When a finger presses it, this piece frees a syringe pump's pusher from the drive screw; released, it passes on 170 N of thrust. It slides along Y in a 16 mm bore that opens at Y -35 and ends at 19, and a spring 8 mm across, seated at Y 22, pushes it forward with 8 N when 15 mm long. The screw runs along X at Y 0, 1.5 mm above the bore's axis: 9.5 mm outside, 24 threads an inch, 0.8 deep, 7 degree flanks, root 0.48 wide, crest 0.2 with 45 degree bevels. An 8 mm guide rod crosses the bore's axis at Y -28.5, and an upright 3 mm pin stands at X -7.6, Y -15. The finger end may project 12 mm from the bore, and 1,500 are wanted a year.

The guide rod crosses the bore, so the finger end and the nut are one bar with a slot around the rod. It is turned from C360 brass, which runs well on a steel screw, then milled and threaded. At 15.95 mm it slides in its bore, and it projects 9.5 mm.

Only the rear wall of the cross hole has thread, so the spring, pressing the bar forward, brings it into mesh. A second hole, 11 mm across and 2 mm further forward, cuts the teeth back to 50 degrees each way at their tips. Pressed 2 mm, the bar puts that hole around the screw with 0.75 mm of room. Some 14 turns share the thrust over more than 57 mm², or less than 3 MPa.

The rod's slot is 8.3 mm wide and leaves cheeks 3.8 mm thick. A notch 5.4 mm long lets the pin pass the stroke, keeps the bar in and stops it turning. The spring's pocket is 7 mm deep, which leaves 2.2 mm of brass behind the thread.

The model, in CadQuery:

```python
"""Half nut. Button and nut are one bar along Y; the screw crosses it at y = 0, a little above its axis."""

import math
import cadquery as cq

PUSHER_X = -63
ROD_Y = 28.5
ROD_H = 11
LEAD_IN = 0.4
DOWEL_D = 3
SCREW_D = 9.5
SCREW_H = 12.5
LEAD = 25.4 / 24
THREAD_DEPTH, THREAD_ROOT, THREAD_CREST, THREAD_CLEAR = 0.8, 0.48, 0.2, 0.05
FLANK, CREST_BEVEL = 7, 45  # the steep flank lifts the half nut less than friction holds it; the bevels blunt the crest and lead the nut into mesh
NUT_D, NUT_PLAY, NUT_Y, BUTTON_R = 16, 0.05, (-44.5, 14), 1.2
NUT_STROKE, NUT_SLOT, NUT_CLEAR = 2, 8.3, 11  # the clear hole cuts the teeth back to 50 degrees each way at their tips
NUT_MINOR, NUT_MAJOR = SCREW_D - 2 * (THREAD_DEPTH - THREAD_CLEAR), SCREW_D + 2 * THREAD_CLEAR
NUT_PHASE = -LEAD / 2  # from the middle of the screw's root to that of the nut's
NUT_POCKET = (8.5, 7)
NUT_PIN = (-7.6, -15)
NUT_FLAT = -6
NUT_NOTCH = DOWEL_D + NUT_STROKE + 0.4


def tan(degrees):
    return math.tan(math.radians(degrees))


def thread_form():
    """One wall of the groove (along the axis from the root's middle, above the root): the root's corner, the bevel's foot and the crest's edge."""
    half, mouth = THREAD_ROOT / 2, (LEAD - THREAD_CREST) / 2
    foot = (half - mouth + THREAD_DEPTH * tan(CREST_BEVEL)) / (tan(CREST_BEVEL) - tan(FLANK))
    return [(half, 0), (half + foot * tan(FLANK), foot), (mouth, THREAD_DEPTH)]


def thread_turn(r_floor, way):
    """One right-hand turn of the thread's groove about Z; way is 1 in the screw and -1 in the nut."""
    root, foot, (mouth, top) = thread_form()
    wall = [root, foot, (mouth + 0.03 * tan(CREST_BEVEL), top + 0.03)]
    points = [(r_floor + way * up, side * way * along) for side in (-1, 1) for along, up in wall[::-side]]
    helix = cq.Wire.makeHelix(LEAD, LEAD, r_floor)
    return cq.Workplane("XZ").polyline(points).close().sweep(helix, isFrenet=True)


def spring_seat(depth):
    """The room of a seat for the nut's spring, with its lead-in."""
    r = NUT_POCKET[0] / 2
    return (
        cq.Workplane("XY")
        .polyline([(0, 0), (r + 2 * LEAD_IN, 0), (r, -2 * LEAD_IN), (r, -depth), (0, -depth)])
        .close()
        .revolve(360, (0, 0, 0), (0, 1, 0))
    )


def along_x(x, y, z):
    """The place of a round piece whose Z points along +X and whose X points down."""
    return cq.Location(cq.Plane((x, y, z), (0, 0, -1), (1, 0, 0)))


r, rise = (NUT_D - NUT_PLAY) / 2, SCREW_H - ROD_H
nut = (
    cq.Workplane("XZ", origin=(0, NUT_Y[1], 0))
    .circle(r)
    .extrude(NUT_Y[1] - NUT_Y[0])
    .faces("<Y").edges().fillet(BUTTON_R)
    .faces(">Y").edges().chamfer(0.5)
)

# the spring's seat
nut = nut.cut(spring_seat(NUT_POCKET[1]).translate((0, NUT_Y[1], 0)))

# the notch for the pin
notch = cq.Workplane("XY").box(r, NUT_NOTCH, NUT_D)
nut = nut.cut(notch.translate((NUT_FLAT - r / 2, NUT_PIN[1] - NUT_STROKE / 2, 0)))

# the slot round the front rod, and the hole that frees the screw
side = cq.Workplane("YZ", origin=(-NUT_D, 0, 0))
slot = side.pushPoints([(-ROD_Y - NUT_STROKE / 2, 0)]).slot2D(NUT_STROKE + NUT_SLOT, NUT_SLOT).extrude(2 * NUT_D)
mesh = side.pushPoints([(0, rise)]).circle(NUT_MINOR / 2).extrude(2 * NUT_D)
clear = side.pushPoints([(-NUT_STROKE, rise)]).circle(NUT_CLEAR / 2).extrude(2 * NUT_D)
nut = nut.cut(slot).cut(mesh).cut(clear)

first = math.floor((PUSHER_X - r) / LEAD) - 1
turn = thread_turn(NUT_MAJOR / 2, -1).val()
thread = cq.Workplane("XY").newObject(
    [
        turn.moved(along_x((first + k) * LEAD + NUT_PHASE - PUSHER_X, 0, rise))
        for k in range(round(NUT_D / LEAD) + 4)
    ]
)

result = nut.cut(thread, clean=False)
```
